Rear half of a toy robot's white body shell. Datum: waist axis, z from the floor, y rearward. The front half meets it at y = 0, with 2.3 mm screws at x ±31.5, z 79.5.

On that plane it shares:
- gearbox pegs, 4.6 mm, at z 84.2 and 96.7, from x ±19.2 to ±22.6;
- arm journals, 7.4 mm, at z 98, leaving at x ±36.2, each with a 10.6 mm disc inside, whose lug, 7.1 mm in radius, swings in the front half and stops on this half's seam, and with a rubber friction ring, 10 mm across, in the wall;
- 5.6 mm cable ways up at x ±21.5;
- the head's screws at x ±11.5, z 123.

Below, it turns round a fixed flange of 37 mm radius, z 65.7 to 67.2, and must not lift off.

It holds three AAA cells under a cover closed by one M2.5 screw, and a slide switch with holes 15 mm apart. Legs rise to z 64.5 outside 42 mm radius. An arm may be pulled with 70 N. 100,000 a year.

I mould this shell in white ABS with 1.6 mm walls. Everything that crosses it lies on the seam, so each hole is half round and opens toward the front. One straight pull then forms it without slides.

That also holds for the rim: a lip of 35 mm radius hooks 2 mm under the flange and keeps the body on its base. Ribs 1.1 mm thick, just outside the gearbox, grip its pegs. The shoulder walls are 3.4 mm thick, but the friction rings' seats, 9.8 mm across, leave only 1.5 mm round the 7.65 mm holes. The 10.6 mm discs can't pass these holes, and 70 N on π × 9.8 × 1.5 = 46 mm² of ABS is a shear of only 1.5 MPa, so a pulled arm stays in.

The cells lie across a backpack, 55 mm wide and reaching y = 41, in a bay of 49.6 × 33.4 mm. The other mould half forms the bay, with slots for the contacts' tags, and a boss for a brass insert. The slots for the cover's hooks lie behind a 1.7 mm lip, so the half that draws toward the front forms them and shuts off on the bay's core. The backpack starts at z 67, above the rising legs.

The backpack's roof lies at z 111.2, with outer corners of 2 mm radius, and rises to z 113.6 only from x ±5.4 to ±16.6, over the hook slots. A level roof at z 113.6 would be solid over the bay, 4 mm thick, so it would sink and take about six times as long to cool as a 1.6 mm wall. Coring it from the front would take steel blades 1.2 mm thick and 13 mm long, which the melt would bend. The lower roof leaves 1.6 mm over the bay, and the mould half that forms the bay also forms these steps.

Lugs on the roof take the head's screws.

CAD program (build123d, mm):

```python
"""Torso rear."""

import math
from bisect import bisect
from functools import cache
from itertools import accumulate
from build123d import *

TOP, FRONT, SIDE = Plane.XY, Plane.XZ, Plane.YZ  # sketch planes: (u, v) is (x, y), (x, z), (y, z); w is z, -y, x
BOTH = (1, -1)
WALL, DRAFT, RIB_DRAFT, PIN_DRAFT, SHUT_OFF = 1.6, 1.0, 0.6, 0.55, 3.5
PILOT, CLEAR, WELL, BOSS = 1.9, 2.5, 4.8, 4.8  # pilot hole, clearance hole, room for the head, boss
FLANGE_Z = 65.7
MODULE = 0.5
PINION_TEETH = 10
WHEEL_TEETH = 40
CENTRES = MODULE * (PINION_TEETH + WHEEL_TEETH) / 2  # between the gearbox's axles, on which its pegs lie
CLUTCH_AT = (0, 71.7)  # axles as (y, z)
SECOND_AT = (0, CLUTCH_AT[1] + CENTRES)
FIRST_AT = (0, SECOND_AT[1] + CENTRES)
TORSO_ROWS = [(72, 37, 37, 2), (80, 35.8, 35, 2.15), (90, 33.6, 32.2, 2.35), (100, 31.6, 29, 2.6), (108, 30, 26.8, 2.9), (113, 28.4, 25, 3), (116.5, 25, 21.5, 3)]
TORSO_TOP, RIM_R, RIM_Z, RIM_TOP, LIP_R = 115.6, 39.3, 63.6, 73.4, 35
TORSO_SCREWS = [(-31.5, 79.5), (31.5, 79.5)]
WELL_NOTCH_Y, WELL_NOTCH_W = 7.5, 4  # a screw well opens sideways before its wall runs thin
RIB_X, RIB_T, RIB_Z, PEG_D = 19.65, 1.1, (80.8, 100.1), 4.6  # the ribs that hold the gearbox by its four pegs and pass under the motors' shafts
NECK_SCREWS, NECK_LUG, WIRE_X, WIRE_HOLE = [(-11.5, 123), (11.5, 123)], 8, 21.5, 5.6
PACK_W, PACK_BACK, PACK_Z, PACK_RIBS_Z = 55, 41, (67, 111.2), (99, 103, 107)  # backpack
HOOK_ROOF_W, HOOK_ROOF_Z = 11.2, 113.6  # its roof is higher over each slot for the door's hooks
SWITCH_AT, SWITCH_Y, SWITCH_HOLES, SWITCH_TRAVEL = (13, 71.6), 34, 15, 3
CELL_D = 10.3
CELL_PITCH = 11
CELL_W = -7.5
CRADLE_U = 16
BAY_L, BAY_DEPTH, BAY_BACK, LEDGE, HOOK_U, EAR_U, EAR_V, EAR_SEAT = 49.6, 13, 14.4, 0.9, 11, 5, 3.7, -3.4
CONTACT_T = 0.38
CONTACT_W = 9.6
TAG_W = 2.4
EAR_T = 1.4
DOOR_SCREW_D = 2.5
DOOR_SCREW_L = 8
DOOR_THREAD_L = 3.2
INSERT_D, INSERT_L, INSERT_BOSS = 3.5, 4, 6.8
INSERT_W = EAR_SEAT + EAR_T - DOOR_SCREW_L + DOOR_THREAD_L  # sunk, so that the undone thread has room under the door
INSERT_END = INSERT_W - INSERT_L - 2.2  # the closed end of its boss
KEEPER_GAP = 0.1
KEEPER_T = 1.1
PACK_BAY = Plane((0, PACK_BACK, 92.9), (-1, 0, 0), (0, 1, 0))
SHOULDER_X, SHOULDER_Z, SHOULDER_BOSS, SHOULDER_D, SHOULDER_WALL = 36.4, 98, 18, 7.4, 3.6
STOP_D = 10.6
STOP_LUG_R = 7.1


def tan(degrees):
    return math.tan(math.radians(degrees))


def rect(u0, u1, v0, v1, r=0):
    return [(u0, v0, r), (u1, v0, r), (u1, v1, r), (u0, v1, r)]


def centred(at, width, height, r=0):
    return rect(at[0] - width / 2, at[0] + width / 2, at[1] - height / 2, at[1] + height / 2, r)


def outline(points, inset=0.0):
    """The closed wire through points (u, v) or (u, v, corner radius), set in by inset."""
    spots = [Vector(p[0], p[1]) for p in points]
    hand = math.copysign(1, sum(a.cross(b).Z for a, b in zip(spots, spots[1:] + spots[:1])))
    corners = []
    for k, p in enumerate(spots):
        a, b = (p - spots[k - 1]).normalized(), (spots[(k + 1) % len(spots)] - p).normalized()
        p = p + Vector(-a.Y - b.Y, a.X + b.X) * (hand * inset / (1 + a.dot(b)))
        if len(points[k]) > 2 and points[k][2]:
            r = max(points[k][2] - inset * math.copysign(1, hand * a.cross(b).Z), 0.2)
            half = math.acos(a.dot(b)) / 2
            corners.append((p - a * r * math.tan(half), p + (b - a).normalized() * r * (1 / math.cos(half) - 1), p + b * r * math.tan(half)))
        else:
            corners.append((p,))
    edges = []
    for corner, following in zip(corners, corners[1:] + corners[:1]):
        if len(corner) == 3:
            edges.append(Edge.make_three_point_arc(*corner))
        edges.append(Edge.make_line(corner[-1], following[0]))
    return Wire(edges)


def prism(points, w0, w1, on=TOP, draft=DRAFT, inset=0.0):
    """An outline, true to size at w0, drawn to w1 and narrowing by draft (widening if negative)."""
    start = on.offset(w0).location * outline(points, inset)
    if not draft:
        return Solid.extrude(Face(start), on.z_dir * (w1 - w0))
    return Solid.make_loft([start, on.offset(w1).location * outline(points, inset + abs(w1 - w0) * tan(draft))], ruled=True)


def cone(d, w0, w1, at=(0, 0), on=TOP, draft=DRAFT):
    """A round feature, d across at w0, drawn to w1 and narrowing by draft (widening if negative)."""
    plane, h = Plane(on.from_local_coords((*at, w0)), on.x_dir, on.z_dir * math.copysign(1, w1 - w0)), abs(w1 - w0)
    return Solid.make_cone(d / 2, d / 2 - h * tan(draft), h, plane) if draft else Solid.make_cylinder(d / 2, h, plane)


def pad(points, w0, w1, **how):
    add(prism(points, w0, w1, **how))


def pocket(points, w0, w1, **how):
    add(prism(points, w0, w1, **how), mode=Mode.SUBTRACT)


def post(d, w0, w1, places=((0, 0),), **how):
    add([cone(d, w0, w1, at, **how) for at in places])


def bore(d, w0, w1, places=((0, 0),), draft=0, **how):
    add([cone(d, w0, w1, at, draft=draft, **how) for at in places], mode=Mode.SUBTRACT)


def pilot(w0, w1, places=((0, 0),), **how):
    """The hole for a thread-forming screw, with its mouth at w0."""
    bore(PILOT, w0, w1, places, draft=PIN_DRAFT, **how)


def lathe(points, on=TOP):
    """An outline in (radius, w), revolved."""
    return on.location * Solid.revolve(Face(FRONT.location * outline(points)), 360, Axis.Z)


def beyond(w, way, on=TOP):
    """All that lies past w."""
    return prism(centred((0, 0), 600, 600), w, w + way * 300, on=on, draft=0)


def arch(low, peak, high, depth, fullness, place):
    """A section open to the seam: from low over (peak, depth) to high, leaning in by the draft. place(across, out) puts it in space."""
    fine = []
    for k in range(401):
        t = k * math.pi / 400
        reach, n = (low - peak, fullness[0]) if k < 200 else (high - peak, fullness[1])
        rise = math.sin(t) ** (2 / n) if 0 < k < 400 else 0
        fine.append(Vector(place(peak + (reach - math.copysign(tan(1.5) * depth * rise, reach)) * abs(math.cos(t)) ** (2 / n), depth * rise)))
    run = [0, *accumulate((b - a).length for a, b in zip(fine, fine[1:]))]
    spots = [(bisect(run, s := run[-1] * k / 14) - 1, s) for k in range(1, 14)]
    points = [fine[0], *(fine[i] + (fine[i + 1] - fine[i]) * ((s - run[i]) / (run[i + 1] - run[i])) for i, s in spots), fine[-1]]
    ways = [(Vector(place(tan(1.5), way)) - Vector(place(0, 0))).normalized() * (run[-1] / 14) for way in BOTH]
    return Wire([Edge.make_spline(points, ways, parameters=list(range(15)), scale=False), Edge.make_line(fine[-1], fine[0])])


def even(rows, sizes, count):
    """Rows at even steps, on curves that pass through the given ones and never overshoot them."""
    steps = [math.hypot(b[0] - a[0], max(abs(v - u) for u, v in zip(a[1:sizes], b[1:sizes]))) for a, b in zip(rows, rows[1:])]
    rates = [[(v - u) / h for u, v in zip(a, b)] for a, b, h in zip(rows, rows[1:], steps)]
    slopes = [rates[0], *([2 * p * q / (p + q) if p * q > 0 else 0 for p, q in zip(a, b)] for a, b in zip(rates, rates[1:])), rates[-1]]
    out = []
    for i in range(count):
        s, k = i * sum(steps) / (count - 1), 0
        while k < len(steps) - 1 and s > steps[k]:
            s, k = s - steps[k], k + 1
        t, h = s / steps[k], steps[k]
        out.append([(1 + 2 * t) * (1 - t) ** 2 * a + t * (1 - t) ** 2 * h * p + t * t * (3 - 2 * t) * b + t * t * (t - 1) * h * q for a, b, p, q in zip(rows[k], rows[k + 1], slopes[k], slopes[k + 1])])
    return out


@cache
def torso_skin(side, inset=0.0):
    """The front (side -1) or rear half of the torso above its rim."""
    past, bottom, top = 0.5 + inset / 4, TORSO_ROWS[0][0], TORSO_ROWS[-1][0]
    sections = [arch(inset - wide, 0, wide - inset, deep + past - inset, (n, n), lambda across, out: (across, side * (out - past), z - inset * (0.5 + 0.5 * (z - bottom) / (top - bottom))))
                for z, wide, deep, n in even(TORSO_ROWS, 3, 14)]
    roof = [(side * reach, z) for reach, z in ((-5, 60), (45, 60), (45, TORSO_TOP - inset - 45 * tan(RIB_DRAFT)), (-5, TORSO_TOP - inset + 5 * tan(RIB_DRAFT)))]
    return Solid.make_loft(sections) & prism(roof, -50, 50, on=SIDE, draft=0)


def bay_half(cells):
    return cells * CELL_PITCH / 2 + 0.2


def cell_rows(cells):
    """For each cell: its place across the bay, and the end at which its plus pole lies."""
    return [((k - (cells - 1) / 2) * CELL_PITCH, -1 if k % 2 else 1) for k in range(cells)]


def bridges(cells):
    rows = cell_rows(cells)
    return [(b[1], (a[0] + b[0]) / 2) for a, b in zip(rows, rows[1:])]


def door_screw(cells):
    return EAR_U, -bay_half(cells) - EAR_V


def bay_walls(cells, on):
    """Keeps plastic round a bay and its screw: cut from a shell's room."""
    half = bay_half(cells)
    pocket(centred((0, 0), BAY_L + 3, 2 * half + 3), -BAY_BACK, 0, on=on, draft=-RIB_DRAFT)
    pocket(centred(door_screw(cells), 9.2, 9.2, 2), EAR_SEAT - 1.5, 0, on=on, draft=-RIB_DRAFT)
    bore(INSERT_BOSS, INSERT_END, 0, [door_screw(cells)], on=on, draft=-RIB_DRAFT)


def bay(cells, on):
    """Cuts the bay, the door's rebate, hook slots and screw seat, and adds the contacts' keepers."""
    half = bay_half(cells)
    pocket(centred((0, 0), BAY_L, 2 * half), -BAY_DEPTH, 1, on=on, draft=-RIB_DRAFT)
    pocket(rect(-BAY_L / 2 - LEDGE, BAY_L / 2 + LEDGE, -half - LEDGE, half + 0.15, 0.6), -WALL, 1, on=on, draft=0)
    pocket(centred((-BAY_L / 2 - LEDGE, 0), 0.7, 4), -WALL, 1, on=on, draft=0)  # relief for the door's gate mark
    pocket(rect(EAR_U - 3.2, EAR_U + 3.2, -half - EAR_V - 3, -half + 2, 1.5), EAR_SEAT, 1, on=on, draft=-DRAFT)
    bore(INSERT_D + 0.2, INSERT_W, EAR_SEAT, [door_screw(cells)], on=on, draft=-DRAFT)
    bore(INSERT_D, INSERT_W, INSERT_W - INSERT_L, [door_screw(cells)], on=on)
    bore(DOOR_SCREW_D + 0.3, INSERT_W - INSERT_L, INSERT_W - INSERT_L - 1, [door_screw(cells)], on=on)
    for s in BOTH:
        pocket(rect(s * HOOK_U - 3.2, s * HOOK_U + 3.2, half - 1, half + 1.9), -WALL - 0.1, -BAY_BACK - 6, on=on, draft=-SHUT_OFF)
        for v, _ in cell_rows(cells):
            pocket(centred((s * (BAY_L / 2 - 0.6), v), 1.2, TAG_W + 0.2), -BAY_DEPTH, -BAY_BACK - 0.1, on=on, draft=0)  # slot for a tag
            for side in BOTH:
                edge = v + side * CELL_PITCH / 2
                pad(centred((s * (BAY_L / 2 - CONTACT_T - KEEPER_GAP - KEEPER_T / 2), v + side * 3.9), KEEPER_T, 2.2), -BAY_DEPTH, 2.6 - BAY_DEPTH, on=on, draft=0)
                if (s, edge) not in bridges(cells):  # parts one contact from the next
                    pad(centred((s * (BAY_L / 2 - 0.6), edge), 1.6, CELL_PITCH - CONTACT_W - 0.2), -BAY_DEPTH, 2.6 - BAY_DEPTH, on=on, draft=0)
        cradle = prism(centred((s * CRADLE_U, 0), 1.1, 2 * half + 0.4), -BAY_DEPTH, 2.7 - BAY_DEPTH, on=on, draft=0)
        add(cradle - [on.location * cone(CELL_D + 0.3, -20, 20, (v, CELL_W), on=SIDE, draft=0) for v, _ in cell_rows(cells)])


SHOULDER_AT = (0, SHOULDER_Z)
RIM = [(0, RIM_Z - 3), (LIP_R, RIM_Z), (RIM_R - 0.6, RIM_Z + 0.4, 1), (RIM_R, RIM_TOP - 4, 20), (RIM_R - 0.3, RIM_TOP, 0.8), (35, RIM_TOP + 1.6), (0, RIM_TOP + 1.6)]
RIM_ROOM = [(0, 58), (LIP_R, 58), (LIP_R, FLANGE_Z - 0.6), (RIM_R - 1.8, FLANGE_Z - 0.25), (RIM_R - 1.8, RIM_TOP - 1.6), (33, RIM_TOP + 0.2), (0, RIM_TOP + 0.2)]
PACK = rect(-PACK_W / 2, PACK_W / 2, *PACK_Z, 4.5)[:2] + rect(-PACK_W / 2, PACK_W / 2, *PACK_Z, 2)[2:]  # tighter corners at the top, close round the bay
PACK_ROOM = rect(WALL - PACK_W / 2, PACK_W / 2 - WALL, PACK_Z[0] + WALL, PACK_Z[1] - WALL, 1.5)
WELL_NOTCHES = [rect(x, x * 1.25, z - WELL_NOTCH_W / 2, z + WELL_NOTCH_W / 2) for x, z in TORSO_SCREWS]
SWITCH_SCREWS = [(SWITCH_AT[0] + s * SWITCH_HOLES / 2, SWITCH_AT[1]) for s in BOTH]


def shoulder_boss(s, inset=0.0):
    r, end = SHOULDER_BOSS / 2 - inset, SHOULDER_X - 0.2 - inset
    return Pos(0, 0, SHOULDER_Z) * lathe([(0, s * 26), (r, s * 26), (r, s * (end - 0.6), 0.8), (4.5, s * end), (0, s * end)], on=SIDE)


def torso_body(side):
    add([torso_skin(side), lathe(RIM), *(shoulder_boss(s) for s in BOTH)])


def torso_room(side):
    """The room in a torso half, less the ribs that take the gearbox's pegs. The front half leaves room for the arms' stop lugs."""
    add([torso_skin(side, WALL), lathe(RIM_ROOM)])
    if side > 0:
        pad(PACK_ROOM, WALL - PACK_BACK, 1, on=FRONT, draft=-RIB_DRAFT)
    for s in BOTH:
        pocket(rect(s * RIB_X, s * (RIB_X + RIB_T), *RIB_Z), 0, -side * 45, on=FRONT, draft=-RIB_DRAFT)
        if side > 0:
            for way in BOTH:  # the arm's stops
                pocket(rect(s * 29.2, s * 40, SHOULDER_Z + way * (STOP_D / 2 + 0.5), SHOULDER_Z + way * (STOP_LUG_R + 0.3)), 0, -30, on=FRONT, draft=-RIB_DRAFT)
        post(STOP_D + 0.6 if side > 0 else 2 * STOP_LUG_R + 0.6, s * 25, s * (SHOULDER_X - SHOULDER_WALL), [SHOULDER_AT], on=SIDE, draft=0)


def torso_seam(side):
    # Trims a half to the seam and cuts what lies in it; the neck lugs take the head's lower screws
    add(beyond(0, side, FRONT), mode=Mode.SUBTRACT)
    bore(PEG_D + 0.1, -23, 23, [SECOND_AT, FIRST_AT], on=SIDE)
    for s in BOTH:
        bore(SHOULDER_D + 0.25, s * 25, s * 40, [SHOULDER_AT], on=SIDE)  # ends short of the gearbox's rib
        bore(SHOULDER_D + 2.4, s * (SHOULDER_X - 2.1), s * 40, [SHOULDER_AT], on=SIDE)  # seat of the friction ring
    bore(WIRE_HOLE, 112, 118, [(s * WIRE_X, 0) for s in BOTH])
    for x, z in NECK_SCREWS:
        pad([(x - NECK_LUG / 2, TORSO_TOP - 1), (x + NECK_LUG / 2, TORSO_TOP - 1), (x + NECK_LUG / 2, z + 3.6, 3), (x - NECK_LUG / 2, z + 3.6, 3)], 0, -side * WALL, on=FRONT, draft=0)
    bore(CLEAR if side > 0 else BOSS - 0.65, -2, 2, NECK_SCREWS, on=FRONT)  # the face's spigots sit in the front lugs


@cache
def make_torso_rear():
    with BuildPart() as shell:
        torso_body(1)
        pad(PACK, -PACK_BACK, 0, on=FRONT, draft=-RIB_DRAFT)
        for s in BOTH:  # the higher roof over the hook slots
            pad(centred((s * HOOK_U, HOOK_ROOF_Z - 3), HOOK_ROOF_W, 6, 1), -PACK_BACK, 0, on=FRONT, draft=-RIB_DRAFT)
        for z in PACK_RIBS_Z:
            pad(centred((0, z), PACK_W + 2, 1.8, 0.7), 2 - PACK_BACK, 0, on=FRONT, draft=-RIB_DRAFT)
        with BuildPart(mode=Mode.PRIVATE) as room:
            torso_room(1)
            bay_walls(3, PACK_BAY)
            pocket(rect(-30, 30, PACK_BAY.origin.Z - bay_half(3), 115), BAY_BACK - PACK_BACK, -45, on=FRONT, draft=0)
            bore(WELL + 2.4, 0, -40, TORSO_SCREWS, on=FRONT, draft=-RIB_DRAFT)
            for at in SWITCH_SCREWS:
                pocket(centred(at, 4.2, 8), -SWITCH_Y, -45, on=FRONT, draft=-RIB_DRAFT)
        add(room.part, mode=Mode.SUBTRACT)
        torso_seam(1)
        bay(3, PACK_BAY)
        bore(BOSS - 0.65, 0, -1, TORSO_SCREWS, on=FRONT)
        bore(CLEAR, 0, -3, TORSO_SCREWS, on=FRONT)
        bore(WELL, -2.5, -40, TORSO_SCREWS, on=FRONT, draft=-RIB_DRAFT)
        for notch in WELL_NOTCHES:
            pocket(notch, -WELL_NOTCH_Y, -20, on=FRONT, draft=-RIB_DRAFT)
        pilot(-SWITCH_Y, 0.9 - PACK_BACK, SWITCH_SCREWS, on=FRONT)
        pocket(centred(SWITCH_AT, 3.4 + SWITCH_TRAVEL, 3.4), -38, -42, on=FRONT, draft=0)
    return shell.part


result = make_torso_rear()
```
